Two hydraulic cylinders lift the bed of a model dumper, and both swing on one cross shaft at their lower ends. Please design that shaft.

From the machine's middle plane, on each side: a shaft collar from 35.2 to 43.2 mm, the cylinder's end from 43.3 to 57.3 mm, and a steel side rail from 58.5 to 61.54 mm. All have 6 mm holes. The rails are a painted weldment, so their overall width can vary by a few tenths. Each cylinder pushes with up to 314 N, both the same way, and swings through 50°. The shaft must come out sideways for service. It sits low at the rear, in wet sand. One a machine, 200 a year.

Bending decides this part. Each cylinder pushes 9.7 mm inside the middle of its rail, so the whole length between the cylinders sees 314 × 9.7 = 3,050 N mm. At 5.96 mm diameter that is 147 MPa, which 303 stainless carries, and it needs no paint in wet sand.

A retaining groove with a 4 mm root inside the rails would raise the stress to about 485 MPa. Both grooves therefore lie outside, starting 0.5 mm beyond the rails to leave room for paint and weld tolerance. Each is 0.8 mm wide for a standard 4 mm clip. With the collars loosened and one clip off, the shaft slides out.

It is a plain bar 129 mm long, grooved and chamfered from both ends, then ground centreless so that it runs freely in the 6 mm holes.

The part in CadQuery (millimetres):

```python
"""Base shaft. Grooved only outside the rails: between them it bends under the cylinders' full force."""

import cadquery as cq

T30 = 3.04
RUN = 0.04
CLIP_GROOVE_W = 0.8
RAIL_IN = 58.5
RAIL_OUT = RAIL_IN + T30
RAM_PIN_D = 6


def groove(root, z, width, top=20):
    return cq.Workplane("XY", origin=(0, 0, z)).circle(top).circle(root).extrude(width)


def bar(d, z0, z1, edge):
    return (
        cq.Workplane("XY", origin=(0, 0, z0))
        .circle(d / 2)
        .extrude(z1 - z0)
        .faces("|Z")
        .edges()
        .chamfer(edge)
    )


BASE_CLIP_Y = RAIL_OUT + 0.5  # room for paint and for the weldment's width

shaft = bar(RAM_PIN_D - RUN, -BASE_CLIP_Y - 2.5, BASE_CLIP_Y + 2.5, 0.4)
for z in (BASE_CLIP_Y, -BASE_CLIP_Y - CLIP_GROOVE_W):
    shaft = shaft.cut(groove(2, z, CLIP_GROOVE_W))

result = shaft
```
